Inside a knee damper's hollow piston rod, this part throttles the oil that resists straightening. A cam at the rod's lower end lifts it.

Heights are from the rod's lower pivot.
- Bore: 5 mm, smooth from 26.5 to 71 mm. There it ends at the sharp edge of a 2 mm port. A 2.5 mm side hole enters at 67.3 mm and must stay open.
- Cam: hardened; its top moves from 12.3 mm, fully open, to 13.0 mm.
- Return spring: 4.4 mm outside, 0.5 mm wire, 8 mm long when fully open, standing against the bore's end.
- Seal: O-ring 3.3 x 1 mm, in the smooth bore, between the cam and the oil.
- Oil pressure: up to 386 bar, pushing it onto the cam.
- The knee must never lock against straightening.
- 1,500 a year.

386 bar on a 5 mm bore presses the foot onto the cam with about 760 N, so the foot must be hard. I take 420 stainless: drawn bar, turned at the ends, hardened and ground.

The body is 4.96 mm, a close slide in the bore, and runs from the cam at 12.3 mm to a shoulder at 63 mm, which leaves the spring its 8 mm. Above it a 2.4 mm stem passes through the spring and leaves room for oil to pass from the side hole to the port.

The tip is a cone that starts 0.35 mm inside the port. It would need 0.96 mm of lift to touch the edge, and the cam gives 0.7. So a gap always remains and the knee can't lock.

The O-ring's groove lies at 30 mm, so the ring stays in the smooth bore over the whole lift. Small bevels ease both ends of the body.

CAD program (CadQuery, mm):

```python
"""Extension needle."""

import cadquery as cq

SMALL_GROOVE_R = 1.7
SMALL_GROOVE_W = 1.4
ROD_SEAT_Z = 71
CAM_Z = 9.6
CAM_LOBE_D = 6.1
CAM_THROW = 0.35
PUSH_FOOT = CAM_Z + CAM_LOBE_D / 2 - CAM_THROW  # setting 0: the needle is fully open
PUSH_D, PUSH_SHOULDER, PUSH_GROOVE_Z = 4.96, 63, 30
PUSH_NEEDLE_OUT = [
    (2.1, PUSH_FOOT),
    (PUSH_D / 2, PUSH_FOOT + 0.35),
    (PUSH_D / 2, PUSH_SHOULDER - 0.3),
    (2.2, PUSH_SHOULDER),
    (1.2, PUSH_SHOULDER),
    (1.2, ROD_SEAT_Z - 1.4),
    (0.4, ROD_SEAT_Z + 0.35),
]

needle = (
    cq.Workplane("XZ")
    .polyline([(0, PUSH_FOOT), *PUSH_NEEDLE_OUT, (0, ROD_SEAT_Z + 0.35)])
    .close()
    .revolve(360, (0, 0), (0, 1))
)

groove = (
    cq.Workplane("XY", origin=(0, 0, PUSH_GROOVE_Z))
    .circle(SMALL_GROOVE_R + 5)
    .circle(SMALL_GROOVE_R)
    .extrude(SMALL_GROOVE_W)
)

result = needle.cut(groove)
```
